On top of a round robot vacuum, a glossy panel fills the area behind the hinged lid. Service staff take it off to reach the laser unit, without tools if possible.

Datum is the floor under the robot's centre, x rearward. The lid ends at x 103.6, its top at z 81 and its underside at z 79. Its two hinges, at y ±94, reach from under the panel round its front edge; while the lid is open, they let the panel rise only about 1 mm. The deck's top is at z 77. Round the edge a ring with its top at z 79 supports the panel out to radius 160. A turret ring of 42 mm radius stands at (106, 0) and moves 1 mm in x. The deck has four slots, 2.2 x 5.5 mm, centred on (111, ±70) and (141, ±42); their lower edges are at z 71.

Expect a hand pressing on it, and a few removals in its life. We need 100,000 a year.

To match the lid, the panel is 2 mm thick, from z 79 to 81, moulded in ABS with the same 160 mm radius. It starts 0.8 mm behind the lid, and its round cut-out leaves 1.2 mm about the turret's ring.

Screws would show, so four hooks reach down through the deck's slots. Each is 5 mm wide and 1.3 mm thick, with a barb that catches under the slot's edge at z 71. The barb's upper face slopes at 45 degrees, so the panel lets go when it is prised up. Pushing a hook in bends it about 0.5 mm at 8.6 mm from its root, a strain of 1.5 x 1.3 x 0.5 / 8.6² = 1.3 %, which ABS stands for a few removals if the root is rounded. A sharp root can double the strain there, so each has a 0.5 mm radius at its front and back.

Beside each hook a 1.6 mm stud stands on the deck, so a hand's pressure near it goes down there. The corners beside the turret reach 25 mm past the studs and do bend: 20 N on a strip 30 mm wide gives 4 x 20 x 25³ / (2,300 x 30 x 2³) = 2.3 mm, so they meet the deck after 2 mm. That is a strain of 1.5 x 2 x 2 / 25² = 1.0 %, which ABS stands. The front hooks face forward and the rear ones backward, which fixes the panel lengthwise.

The panel has to be lifted with the lid shut, and with a plain underside nothing would get under it then: the gaps at its front edge and its cut-out are only 0.8 and 1.2 mm, and at its round edge, where a channel over 5 mm wide leaves room for a fingertip, it would lie flat on the ring. The underside of the round edge therefore has two reliefs for a fingernail beside the rear hooks, each 30 mm long, 1 mm deep and 3 mm inward. The lid is lifted at a notch of the same length and depth, in the ring under its front edge. A rear hook bends with 2,300 x 5 x 1.3³ x 0.5 / (4 x 8.6³) = 5 N and, at a friction of 0.3, lets go at 5 x 1.3 / 0.7 = 9 N, which a fingernail can lift. On a nail 10 mm wide that puts 6 x 9 x 3 / (10 x 1²) = 16 MPa on the 1 mm left above the relief, and ABS yields at about 40. Without the reliefs the panel would need a tool.

The model, in CadQuery:

```python
"""Rear panel."""

import cadquery as cq

DRAFT = 1.0
ROOT = 0.5  # radius at the hooks' roots
NAIL_L, NAIL_IN, NAIL_H = 30, 3, 1  # fingernail reliefs: length, reach inward from the round edge, and depth
SIDES = (-1, 1)  # left, right
LID_R, LID_TOP, SEAM_X, SEAM_GAP = 160, 81, 104, 0.8
TURRET_X = 106
TURRET_RING_R = 42
TURRET_GAP = 1.2
DECK_TOP = 77
LID_UNDER = 79
PANEL_HOOKS, HOOK_W, HOOK_Z = [(110, 70, -1), (142, 42, 1)], 5, 71  # x, y on each side, and the way that the barb faces


def top_disc():
    """The glossy disc that lid and rear panel are cut from."""
    disc = (
        cq.Workplane("XZ")
        .polyline([(0, LID_UNDER), (-LID_R, LID_UNDER), (-LID_R + 0.1, LID_TOP), (0, LID_TOP)])
        .close()
        .revolve(360, (0, 0), (0, 1))
        .faces(">Z").edges().fillet(0.8)
    )
    turret = (
        cq.Workplane("XY", origin=(TURRET_X, 0, LID_UNDER))
        .circle(TURRET_RING_R + TURRET_GAP)
        .extrude(LID_TOP - LID_UNDER)
    )
    return disc.cut(turret)


panel = top_disc().intersect(
    cq.Workplane("XY", origin=(SEAM_X + SEAM_GAP / 2, 0, 0)).box(100, 400, 100, centered=(False, True, False))
)

# snap hooks that let go when the panel is prised up, and studs that stand on the deck
for x, y, way in PANEL_HOOKS:
    sole = ROOT + 0.1  # the hook's foot reaches so far out, and sinks into the panel
    profile = [(x + way * out, z) for out, z in (
        (-1.3, LID_UNDER), (-1.3 - sole, LID_UNDER), (-1.3 - sole, LID_UNDER + ROOT), (sole, LID_UNDER + ROOT), (sole, LID_UNDER), (0, LID_UNDER),
        (0, HOOK_Z), (0.55, HOOK_Z - 0.55), (0.55, HOOK_Z - 0.8), (-0.3, HOOK_Z - 2.4), (-1.1, HOOK_Z - 2.4))]
    middle = x - way * 0.65
    hook = (
        cq.Workplane("XZ")
        .polyline(profile)
        .close()
        .extrude(HOOK_W / 2, both=True)
        .edges(cq.selectors.BoxSelector((middle - 0.8, -1, LID_UNDER - 0.1), (middle + 0.8, 1, LID_UNDER + 0.1)))
        .fillet(ROOT)
    )
    for s in SIDES:
        stud = (
            cq.Workplane("XY", origin=(x - way * 5, s * y, DECK_TOP))
            .circle(1.6 / 2)
            .extrude(LID_UNDER - DECK_TOP, taper=-DRAFT)
        )
        panel = panel.union(hook.translate((0, s * y, 0))).union(stud)

x, y, _ = PANEL_HOOKS[1]
for s in SIDES:  # a fingernail gets under the panel here, beside the rear hooks
    relief = (
        cq.Workplane(cq.Plane(origin=(0, 0, LID_UNDER), xDir=(x, s * y, 0), normal=(0, 0, 1)))
        .center(LID_R + (5 - NAIL_IN) / 2, 0)
        .rect(NAIL_IN + 5, NAIL_L)
        .extrude(NAIL_H, taper=DRAFT)
    )
    panel = panel.cut(relief)

result = panel
```
